Each pivot of this jib crane has two friction brakes: a plug pressed radially on the spindle by a spring, set by a screw from outside. Design the tubular holder for spring and screw. One design must fit all four places, so we need 600 a year.

Measured outward from its seat on the bearing housing:

- Seat: flat, 45 mm across, about 3.4 deep.
- Plug: 20.7 across. It slides through the joint between holder and housing, and its shoulder stands at 4.
- Spring: 20 across, 38 long free and 30.5 as set, when it pushes with 968 N.
- Screw: M24 × 3, 45 long, flat point, with a jam nut 36 across flats. It must engage before the spring is loaded, and have travel left to follow wear.

At the elbow the holder also passes through a 45.2 hole in the boom's side, between 10 and 16.4, and two holders stand 62 apart, with a torch and spanner to fit between. Plugs are changed from outside.

I turn it from S355 bar, since it is welded in place: to the housing at the mast, to the boom's side at the elbow. At 44.8 mm it enters both the 45 seat and the 45.2 hole, and leaves 17 between neighbours at the elbow.

A 21 mm hole guides the plug and is also the tapping size for M24 × 3, so one drill serves both. It is drilled through boss and housing together after welding. The plug then meets no step at the joint.

The length is 60. With the spring just touched, the screw's point is at 4 + 38 = 42, with 18 mm of thread engaged. As set it is at 34.5, with 25.5 engaged. The thread runs 38 deep, to 22, which leaves 12.5 of thread ahead of the point.

The wall round the thread is 10.4. Inside its 1 mm chamfer the end face is 42.8 across, so the jam nut's corners, at 41.6, rest fully on it.

The part in CadQuery (millimetres):

```python
"""Brake boss."""

import cadquery as cq

WELD_GAP = 0.2  # off the diameter of a round piece that is welded into a hole
LEAD_IN, EDGE_BREAK = 1, 0.5
SEAT_D, BOSS_L, BOSS_TAP = 45, 60, 38
PLUG_HOLE = 21
BRAKE_BOLT = dict(d=24, pitch=3, length=45, key=12, socket=15, af=36, nut=12)  # flat-point set screw and jam nut
BOSS_D = SEAT_D - WELD_GAP

boss = (
    cq.Workplane("XY")
    .circle(BOSS_D / 2)
    .extrude(BOSS_L)
    .faces(">Z")
    .edges()
    .chamfer(LEAD_IN)
    .faces(">Z")
    .workplane(origin=(0, 0, BOSS_L))
    .cboreHole(PLUG_HOLE, BRAKE_BOLT["d"], BOSS_TAP)  # tapped M24
    .faces(">Z")
    .edges(cq.selectors.RadiusNthSelector(0))
    .chamfer(EDGE_BREAK)
)

result = boss
```
